Inductive M8 switches report a gripper's jaw positions, and each jaw needs a small target that the user can set along its travel.

- Each jaw is of steel, which the switch also sees, and has a dovetail slot in its underside: 7.3 mm wide at the mouth, 11 mm at the slot's floor, 3.2 mm deep, 60° flanks, open at the jaw's outer end.
- The gripper's channel floor passes 0.2 mm below the jaw, so nothing may hang out of the slot.
- The switch looks up through an 8.2 mm bore in that floor. With the switch removed, this bore is the only access for a key.
- The jaw travels 8 mm. The switch must see the target at one end of that travel and not at the other.
- The target must lock anywhere along the slot.
- Load: only its own inertia as the jaw stops.
- 3,000 a year.

An ordinary inductive switch sees steel from its full rated distance, but aluminium from less than half of that. The part carries almost nothing, so free-cutting steel is enough. The section is milled on the end of a flat bar, and the cam is then turned over, faced to thickness and blackened.

It follows the slot's 60° flanks but is 3 mm high in a 3.2 mm slot, with its underside level with the jaw's. A tapped M2.5 hole runs straight through the middle. A set screw in it bears on the slot's floor and jacks the cam down onto the flanks, which locks it in any position. The screw's socket faces down, so a key reaches it through the switch's bore.

The upper corners are cut off at 10.2 mm width, which clears the slot's inner corners. At 5 mm long, the cam is clear of the switch's 8 mm face once the jaw has moved 2.5 + 4 = 6.5 mm from centre, within its 8 mm of travel. The switch then faces the empty slot, whose steel floor is 3.2 mm further away than the cam was, beyond the 1.5 mm range of a standard flush M8 switch.

The model, in build123d:

```python
"""Switch cam."""

from math import radians, tan
from typing import NamedTuple
from build123d import *

class Bore(NamedTuple):
    """A drilled hole: its full diameter's depth, a thread, a flat floor, a 90 degree mouth."""
    d: float
    depth: float
    tap: float = 0
    tap_depth: float = 0
    flat: bool = False
    mouth: float = 0


DRILL_POINT = 140
DOVETAIL_W = 11
DOVETAIL_H = 3.2
DOVETAIL_ANGLE = 60
CAM_L, CAM_W, CAM_H = 5, 10.2, 3
CAM_HOLE = Bore(2.05, 5.5, tap=2.5, tap_depth=4.1)
BELOW = (Align.CENTER, Align.CENTER, Align.MAX)


def from_base(points, z):
    return [Location((x, y, z), (180, 0, 0)) for x, y in points]


def drill(places, hole):
    """The hole feature: cuts the part being built, down each place's own Z."""
    for place in places:
        with Locations(place):
            Cylinder(hole.d / 2, hole.depth, align=BELOW, mode=Mode.SUBTRACT)
            if hole.tap:
                Cylinder(hole.tap / 2, hole.tap_depth, align=BELOW, mode=Mode.SUBTRACT)
            if hole.mouth:
                Cone(hole.d / 2, hole.mouth / 2, (hole.mouth - hole.d) / 2, align=BELOW, mode=Mode.SUBTRACT)
        if not hole.flat:
            with Locations(place * Pos(0, 0, -hole.depth)):
                Cone(0, hole.d / 2, hole.d / 2 / tan(radians(DRILL_POINT / 2)), align=BELOW, mode=Mode.SUBTRACT)


def dovetail_section(height):
    """The cam's slot along the jaw, from its mouth at Z = 0 up to that height."""
    flare = 1 / tan(radians(DOVETAIL_ANGLE))
    mouth = DOVETAIL_W / 2 - DOVETAIL_H * flare
    return [(mouth, 0), (mouth + height * flare, height), (-mouth - height * flare, height), (-mouth, 0)]


# Its set screw bears on the slot's floor and jacks it into the dovetail's flanks
with BuildPart() as cam:
    with BuildSketch(Plane.YZ):
        Polygon(*dovetail_section(CAM_H), align=None)
        Rectangle(CAM_W, 2 * CAM_H, mode=Mode.INTERSECT)
    extrude(amount=CAM_L / 2, both=True)
    drill(from_base([(0, 0)], 0), CAM_HOLE)

result = cam.part
```
